Eight sheet panels close a furnace's cabinet. Each is held at the four corners of its opening, in a welded frame of 35 mm square tube with 2 mm walls. Design the piece that sits in such a corner and receives one M5 × 8 panel screw.

Measure from the opening's two edges and the frame's outer face. The screw stands 15 mm from both edges. The panel is 1.5 mm thick and must finish level with the frame. Its edges are folded 14 mm back, starting 46.5 mm from the corner. The frame's own weld bead lies in the corner.

The heaviest panel weighs about 5.5 kg, 4 of sheet and 1.5 of instruments, which puts 5.5 × 9.81 / 4 = 13 N on each screw. Panels come off for service, and the screw also earths its panel. The yearly number is 1280.

The screw must hold through repeated service, and a 2 mm sheet would give it 2.5 turns. A separate 5 mm tab of S235, laser cut and tapped M5, gives 5 / 0.8 = 6.25 turns. It is welded in 1.5 mm behind the frame's face, so the panel finishes level.

Two legs of 42 mm lie along the two tubes and end 4.5 mm short of the panel's folds. The inner corner is cut off by 4 mm to clear the frame's weld bead, which leaves 38 mm of edge on each tube for welding. A slanting edge joins the legs, 14 mm from the hole's centre.

The outline is symmetrical about its diagonal, so one pattern fits every corner without a left and a right hand. The tab is painted with the frame, but its thread is masked, because the panel's earth path runs through it.

The part in OpenSCAD (millimetres):

```openscad
// Panel tab. The opening's edges are x = 0 and y = 0; z = 0 is the tab's front, 1.5 behind the frame's outer face.

$fn = 96;

TAB = 42;        // corner tabs
TAB_T = 5;
TAB_SCREW = 15;  // their screws from the opening's edges
TAB_TOE = 8;
TAB_RELIEF = 4;

eps = 0.01;

module tab() {
    difference() {
        translate([0, 0, -TAB_T])
            linear_extrude(TAB_T)
                polygon([
                    [TAB_RELIEF, 0], [TAB, 0], [TAB, TAB_TOE],
                    [TAB_TOE, TAB], [0, TAB], [0, TAB_RELIEF]
                ]);
        translate([TAB_SCREW, TAB_SCREW, -TAB_T - eps])
            cylinder(d = 5, h = TAB_T + 2 * eps);  // M5
    }
}

tab();
```
